This is the 10 kV coil on one limb of an oil-filled three-phase transformer. It takes up to 10 500 V at 8.25 V a turn and carries up to 14 A continuously. Six taps, led out at the back, let a switch set it for 10 500, 10 250, 10 000, 9750 or 9500 V. It sits on an insulating tube 254 mm in outside diameter, which is drawn out by 15 mm toward the front. Neighbouring coils stand 336 mm apart, and a 4 mm barrier with oil on both sides must fit between them. The clamps press on faces 430 mm apart, and each end needs at least 20 mm of solid insulation. From the limb's axis, a 3 mm start wire comes down onto the first layer at 70 mm right, seen from the front, and 112.5 mm back. Oil must reach the inside of the coil. We build 900 a year.

Voltage sets the turns: 10 500 / 8.25 = 1273. Enamelled copper wire of 2.5 mm has 4.9 mm², so 14 A makes 2.9 A/mm². The coil is wound in layers with paper between them, directly to the oval of its tube.

- **Height:** 380 mm, which leaves 25 mm at each end for insulation that also takes the clamps' pressure.
- **Build:** 35 mm a side, out to 324 mm. Between neighbours 12 mm remain: the 4 mm barrier and 4 mm of oil on each side.
- **Duct:** a 6 mm gap runs from top to bottom between diameters 279 and 291. Pressboard sticks, wound in between the layers, hold it open. It splits the build, so no layer lies far from oil. It is closed over 30 mm at the back, where the wire crosses from the inner to the outer layers.
- **Start:** a 3.1 mm seat, 20 mm deep, takes the start wire for brazing.

The model, in OpenSCAD:

```openscad
// HV winding. Parted in its outer layer, where six taps leave 1273, 1243, 1212, 1182 or 1152 turns in circuit.

$fn = 240;

eps = 0.1;

BRAZE_GAP = 0.1;
COIL_H = 430;
HV_COIL_H = 380;
HV_COIL_D = [254, 324];
HV_DUCT_D = [279, 291];  // oil wets three faces of each winding: 800 W/m2 and 12 K over the oil in the HV
CROSSOVER_W = 30;
COIL_BULGE = 15;
START_D = 3;
START_LAP = 20;
START_SLEEVE_D = 8;
LINE_RISER = [70, 215];
START_R = HV_COIL_D[0] / 2 + START_SLEEVE_D / 2 + 1.5;
START_Y = round(10 * sqrt(pow(START_R, 2) - pow(LINE_RISER[0], 2))) / 10;  // on the first layer

module coil_outline(d, bulge = COIL_BULGE) {
    hull() {
        circle(d = d);
        translate([0, -bulge]) circle(d = d);
    }
}

module coil_ring(ds, high) {
    linear_extrude(high, center = true)
        difference() {
            coil_outline(ds[1]);
            coil_outline(ds[0]);
        }
}

// The gap between two layers, but for the place at the back where the conductor crosses it.
module duct_room(ds) {
    difference() {
        coil_outline(ds[1]);
        coil_outline(ds[0]);
        translate([0, ds[0] / 2]) square(CROSSOVER_W, center = true);
    }
}

difference() {
    coil_ring(HV_COIL_D, HV_COIL_H);
    linear_extrude(COIL_H, center = true) duct_room(HV_DUCT_D);
    translate([LINE_RISER[0], START_Y, HV_COIL_H / 2 - START_LAP])
        cylinder(d = START_D + BRAZE_GAP, h = START_LAP + eps);
}
```
